This is the outer shell of a forearm prosthesis: it joins a cup on the wearer's arm to a wrist coupling, and houses the battery. Heights z run along the forearm from the cup's elbow tips; y points to the back of the arm.

- Cup: collar at z = 56, 96 mm across, with a 91.4 mm spigot; screw pads for four 3.5 mm countersunk screws at z = 65, at 45° to the axes.
- Wrist ring: 48 mm across, 19 long, bonded in flush with z = 245; it has 2 mm wide grooves 7 and 13 mm below that face. A 24 mm block reaches 5 mm further in.
- Battery: 34 x 13 x 52 mm, 50 g, between 3 mm foam pads, changed from the back.
- Charging socket: 14 mm body, 16 mm flange, reachable from outside.
- Two 3 x 8 mm fuses near the battery's wrist end.
- Load: 883 N pull along the arm, or 35 Nm bending at the wrist. Sweat and knocks.
- 300 a year, each to a different arm.

No two shells are alike, so a mould or a lay-up form would serve once. Printing in PA12 follows each scan and builds the battery's tray into the shell.

The wall is 2.2 mm. The wrist ring sits in a 48.2 mm bore, on a ledge. Two grooves face the ring's own, so the bonding resin forms keys: 883 N over two bands of 48.2 mm diameter and 2 mm width is 1.5 MPa in shear. Behind the grooves the wall is thinnest; the same pull gives about 4 MPa there, and the bending about 12. Beside the opening at the back I estimate 20 MPa in bending, still to be tested.

A 38 x 88 mm opening at the back lets the battery and the plugs through. Its ledge lies 1.8 mm deep, so that a lid can sit flush, and two lugs take the lid's screws. The tray stands on two cross ribs with 0.6 mm of room round the pack, and its end wall has grooves for the fuses. A flat boss, 18 mm across, seats the charging socket on the curved wall.

The part in FreeCAD (millimetres):

```python
"""Socket."""

import math

import FreeCAD as App
import Part
from FreeCAD import Vector

SOCKET_LENGTH = 245  # from the tips of the elbow wings
GAP = 0.3
BOND = 0.03  # play of a seat that retaining compound fills
RING_D = 48
RING_L = 19
RING_KEYS = (-7, -13)
SOCKET_WALL = 2.2
SHELL_RIM = 56
SOCKET_LINE = [(SHELL_RIM, 48), (85, 47.4), (118, 43), (146, 36.6), (171, 31.6), (202, 27.8), (225, 26.3), (SOCKET_LENGTH, 26)]  # (z, r)
BATTERY, BATTERY_Y, BATTERY_Z, TRAY_WALL, TRAY_ROOM, TRAY_TOP = (34, 13, 52), 7.5, 146, 1.5, 0.6, 6
BATTERY_PAD, PAD_SQUEEZE = (20, 3, 36), 0.9
HATCH_W, HATCH_Z, HATCH_T, HATCH_LEDGE, HATCH_SCREW_IN = 38, (132, 220), 1.8, 1.4, 5.5
SOCKET_SCREW_Z, SOCKET_SCREW_ANGLES, SOCKET_SCREW_L, SOCKET_SCREW_HEAD, SOCKET_SCREW_HOLE = 65, (45, 135, 225, 315), 8, 6.5, 3.7
FUSE_D, FUSE_L, FUSE_X, FUSE_SINK = 3, 8, 7, 0.6  # an electrode's fuse, bonded in a groove on the battery's tray
JACK_D = 14
JACK_FLANGE = (16, 1.5)
JACK_AT = (25, 135)

X, Y, Z = Vector(1, 0, 0), Vector(0, 1, 0), Vector(0, 0, 1)


def both(width, middle=0):
    return middle - width / 2, middle + width / 2


def oblong(us, vs, radius=0):
    (u0, u1), (v0, v1) = us, vs
    if not radius:
        return Part.Face(Part.makePolygon([Vector(u0, v0), Vector(u1, v0), Vector(u1, v1), Vector(u0, v1), Vector(u0, v0)]))
    u0, u1, v0, v1 = u0 + radius, u1 - radius, v0 + radius, v1 - radius
    centres = [(u1, v1), (u0, v1), (u0, v0), (u1, v0)]
    edges = []
    for k, (u, v) in enumerate(centres):
        start, end = math.radians(90 * k), math.radians(90 * (k + 1))
        arc = Part.ArcOfCircle(Part.Circle(Vector(u, v, 0), Z, radius), start, end)
        after = centres[(k + 1) % 4]
        side = Vector(math.cos(end), math.sin(end), 0) * radius
        edges += [arc.toShape(), Part.makeLine(Vector(u, v, 0) + side, Vector(after[0], after[1], 0) + side)]
    return Part.Face(Part.Wire(edges))


def disc(d):
    return Part.Face(Part.Wire(Part.makeCircle(d / 2)))


def along(axis, span, sketch, frame=App.Placement()):
    """Extrudes a sketch over a span of an axis. The sketch lies in (x, z) for y and (x, y) for z."""
    low, high = sorted(span)
    if axis == "y":
        place = App.Placement(Vector(0, high, 0), App.Rotation(X, 90))
    else:
        place = App.Placement(Vector(0, 0, low), App.Rotation())
    return sketch.extrude(Vector(0, 0, high - low)).transformed((frame * place).toMatrix())


def turned(profile, frame=App.Placement()):
    """Revolves (r, z) corners about the frame's z."""
    corners = [Vector(r, 0, z) for r, z in profile]
    face = Part.Face(Part.makePolygon(corners + corners[:1]))
    return face.revolve(Vector(), Z, 360).transformed(frame.toMatrix())


def countersunk(frame, head_d, hole_d, depth):
    """A 90 degree countersunk hole, from the frame's origin down its z."""
    return turned([(0, 2), (head_d / 2, 2), (head_d / 2, 0), (hole_d / 2, (hole_d - head_d) / 2), (hole_d / 2, -depth), (0, -depth)], frame)


def blend(rows, z):
    """The row at z, on curves that pass through the given rows and never overshoot them."""
    rates = [[(v - u) / (b[0] - a[0]) for u, v in zip(a, b)] for a, b in zip(rows, rows[1:])]
    slopes = [rates[0], *([2 * p * q / (p + q) if p * q > 0 else 0 for p, q in zip(a, b)] for a, b in zip(rates, rates[1:])), rates[-1]]
    k = min(max(sum(r[0] <= z for r in rows) - 1, 0), len(rows) - 2)
    h = rows[k + 1][0] - rows[k][0]
    t = (z - rows[k][0]) / h
    return [(1 + 2 * t) * (1 - t) ** 2 * a + t * (1 - t) ** 2 * h * p + t * t * (3 - 2 * t) * b + t * t * (t - 1) * h * q
            for a, b, p, q in zip(rows[k], rows[k + 1], slopes[k], slopes[k + 1])]


def on_shell(angle, z, proud=-GAP):
    """A frame at the shell's outside: its z points out, and its y toward the wrist."""
    r = blend(SOCKET_LINE, z)[1]
    taper = (blend(SOCKET_LINE, z - 1)[1] - blend(SOCKET_LINE, z + 1)[1]) / 2
    out = Vector(1, 0, taper)
    out.normalize()
    frame = App.Placement(Vector(r, 0, z) + out * proud, App.Rotation(Y, out.cross(Y), out, "ZXY"))
    return App.Placement(Vector(), App.Rotation(Z, angle)) * frame


SOCKET_SCREWS = [on_shell(angle, SOCKET_SCREW_Z) for angle in SOCKET_SCREW_ANGLES]
HATCH_SCREWS = [on_shell(90, HATCH_Z[0] + HATCH_SCREW_IN), on_shell(90, HATCH_Z[1] - HATCH_SCREW_IN) * App.Placement(Vector(), App.Rotation(Z, 180))]
JACK = on_shell(*JACK_AT, GAP)
TRAY_FLOOR = both(BATTERY[1] + 2 * (BATTERY_PAD[1] - PAD_SQUEEZE), BATTERY_Y)[0]  # the battery is squeezed between two foam pads
FUSES = [App.Placement(Vector(side * FUSE_X, TRAY_TOP - FUSE_D, BATTERY_Z + BATTERY[2] + TRAY_ROOM + TRAY_WALL + FUSE_D / 2 - FUSE_SINK), App.Rotation(Y, 90 * side)) for side in (1, -1)]


def spun(line):
    """Revolves all that lies inside a smooth line through (r, z) points."""
    points = [Vector(r, 0, z) for r, z in line]
    curve = Part.BSplineCurve()
    curve.interpolate(points)
    rest = Part.makePolygon([points[-1], Vector(0, 0, points[-1].z), Vector(0, 0, points[0].z), points[0]])
    return Part.Face(Part.Wire([curve.toShape(), *rest.Edges])).revolve(Vector(), Z, 360)


def forearm(depth, top=SOCKET_LENGTH):
    """All that lies deeper than depth under the shell's outside."""
    return spun([(r - depth, z) for z, r in (blend(SOCKET_LINE, SHELL_RIM + (top - SHELL_RIM) * k / 16) for k in range(17))])


def hatch_outline(room=0):
    return oblong(both(HATCH_W + 2 * room), (HATCH_Z[0] - room, HATCH_Z[1] + room), 5 + room)


def screw_pilot(place):
    return along("z", (-SOCKET_SCREW_L - 0.7, 0), disc(2.8), place)


def bay(room):
    return oblong(both(BATTERY[0] + 2 * room), (BATTERY_Z - room, BATTERY_Z + BATTERY[2] + room))


seat, tray = SOCKET_LENGTH - RING_L, (TRAY_FLOOR - TRAY_WALL, TRAY_TOP)

# the hatch's ledge with a lug for each screw, and the battery's tray on two ribs
fittings = along("y", (0, 50), hatch_outline(2))
fittings = fittings.cut(along("y", (0, 50), hatch_outline(-HATCH_LEDGE)))
fittings = fittings.cut(forearm(SOCKET_WALL + 1.6))
for place in HATCH_SCREWS:
    fittings = fittings.fuse(along("z", (-SOCKET_SCREW_L - 0.5, 0), oblong(both(8), (-HATCH_SCREW_IN - 1, 4), 3), place))
fittings = fittings.fuse(along("y", tray, bay(TRAY_ROOM + TRAY_WALL)))
for z in both(BATTERY[2] + 2 * TRAY_ROOM + TRAY_WALL, BATTERY_Z + BATTERY[2] / 2):
    fittings = fittings.fuse(along("y", tray, oblong(both(100), both(TRAY_WALL, z))))
fittings = fittings.removeSplitter()
fittings = fittings.cut(along("y", (TRAY_FLOOR, TRAY_TOP), bay(TRAY_ROOM)))
for place in FUSES:
    fittings = fittings.cut(along("z", (-1, FUSE_L + 1), disc(FUSE_D + BOND), place))
fittings = fittings.common(forearm(HATCH_T))

socket = forearm(0)
socket = socket.makeFillet(1.2, [e for e in socket.Edges if e.CenterOfMass.z > SOCKET_LENGTH - 0.01])
socket = socket.cut(forearm(SOCKET_WALL, seat - 3))
socket = socket.cut(along("z", (seat - 3, seat), disc(RING_D - 3)))
socket = socket.cut(along("z", (seat, SOCKET_LENGTH), disc(RING_D + 0.2)))
for z in RING_KEYS:  # the resin fills these grooves and the ring's, and locks the two together
    socket = socket.cut(along("z", both(2, SOCKET_LENGTH + z), disc(RING_D + 1.2)))
socket = socket.cut(along("y", (0, 50), hatch_outline()))
socket = socket.fuse(fittings).removeSplitter()
socket = socket.fuse(along("z", (-5, 0), disc(JACK_FLANGE[0] + 2), JACK)).removeSplitter()
socket = socket.cut(along("z", (-6, 0), disc(JACK_D + 0.1), JACK))
for place in SOCKET_SCREWS:
    socket = socket.cut(countersunk(place, SOCKET_SCREW_HEAD, SOCKET_SCREW_HOLE, 2 * SOCKET_WALL))
for place in HATCH_SCREWS:
    socket = socket.cut(screw_pilot(place))

result = socket.removeSplitter()
Part.show(result)
```
